This is the moving rod of a bed actuator, in the customer's view. It pushes up to 2,500 N along its axis. With the rod fully out, the actuator's two pivot pins are 1,175 mm apart.

From the nut's shoulder to the front fork's shoulder is 543 mm. Both have a spigot, 13 mm long on the nut and 14 mm on the fork, with a male M26 x 1 thread that stops 2 mm short of the shoulder. Outside, the rod slides in an acetal bush with a 28.14 mm bore and through a rubber O-ring. Inside, it slides over a plastic disc, 24.6 mm across, on the end of the lifting screw. Expect dry rooms, dust and an occasional spill. We build 20,000 a year.

Drawn tube of 28 x 1.5 mm in S235 suits every neighbour as it comes. Its outside runs in the bush with 0.07 mm of play all round. Its 25 mm bore clears the disc by 0.2 mm and is also the core size for M26 x 1, so the tube needs no boring. It is sawn, faced to 543 mm and threaded 20 mm deep at both ends, more than either spigot needs.

The weakest section is the end face on which the nut's shoulder pushes, where thread and chamfer leave 0.7 mm of wall: π/4 x (27.4² - 26²) = 58.7 mm², or 43 MPa at 2,500 N. S235 yields at 235 MPa. Buckling is no concern. Taken as a strut over the full 1,175 mm, the tube bears π² x 210,000 x 11,000 / 1,175² = 16.5 kN.

Chrome gives bush and seal a hard, smooth surface and keeps off rust. The outer edges have a 0.3 mm chamfer, so that the O-ring goes on without being cut.

CAD program (CadQuery, mm):

```python
"""Lifting tube."""

import cadquery as cq

ROD_END_X = 670
NUT_X = 97
NUT_HEAD = 30
ROD_D = 28
ROD_WALL = 1.5
ROD_THREAD_D = 26
ROD_THREAD_L = 20
ROD_X = NUT_X + NUT_HEAD

length = ROD_END_X - ROD_X
tube = (
    cq.Workplane("XY")
    .circle(ROD_D / 2)
    .extrude(length)
    .edges("%CIRCLE")
    .chamfer(0.3)
    .faces(">Z")
    .workplane()
    .hole(ROD_D - 2 * ROD_WALL)
)
# M26 x 1 in both ends
tube = tube.faces(">Z").workplane().hole(ROD_THREAD_D, ROD_THREAD_L)
tube = tube.faces("<Z").workplane().hole(ROD_THREAD_D, ROD_THREAD_L)

result = tube
```
